Two small ball bearings carry a robot's wrist spindle. When the spindle is pressed through them, the force must go from one inner ring to the other and not through the balls. This part does that.

- Bearings: 15 × 24 × 5 mm. The inner rings are 17.9 mm outside, and the shields begin at 18.3 mm, set back 0.3 mm from the faces.
- The housing holds the outer rings apart by a land, nominally 12 mm long with a 22 mm bore. The inner rings must end up the same distance apart as that land.
- Spindle: 15.01 mm.
- Press force: allow 1 kN.
- It turns with the spindle, ±80°.
- 40 a year, two in each robot.

A plain ring between the inner races does the job, so what matters is its length. If it is shorter than the housing's land, the pressing force goes through the balls; if longer, the bearings are forced apart. I turn it from C45 and face it to the measured land, nominally 12 mm.

The 15.1 mm bore slips over the spindle without a press fit of its own. The outside is 18 mm, which covers the full face of the inner ring and still stays inside the shield. It also leaves 2 mm to the housing all round.

The section is about 75 mm², so 1 kN presses with 13 MPa and the ring doesn't shorten noticeably.

The part in FreeCAD (millimetres):

```python
"""Wrist spacer."""

import FreeCAD as App
import Part
from FreeCAD import Vector

BEARINGS = {"608": (8, 12.5, 22, 7), "6001": (12, 17.1, 28, 8), "6005": (25, 32, 47, 12), "6802": (15, 17.9, 24, 5),
            "6805": (25, 28.8, 37, 7)}  # bore, inner ring, outside, width


def make_sleeve(outside, bore, length):
    sleeve = Part.makeCylinder(outside / 2, length)
    hole = Part.makeCylinder(bore / 2, length + 2, Vector(0, 0, -1))
    return sleeve.cut(hole)


def spacer_size(size, heights):
    """Outside, bore and length of the sleeve between two inner rings."""
    bore, inner, _, width = BEARINGS[size]
    return round(inner), bore + 0.1, heights[1] - heights[0] - width


WRIST_L = 22
WRIST_BEARINGS = (0, WRIST_L - BEARINGS["6802"][3])

result = make_sleeve(*spacer_size("6802", WRIST_BEARINGS))
Part.show(result)
```
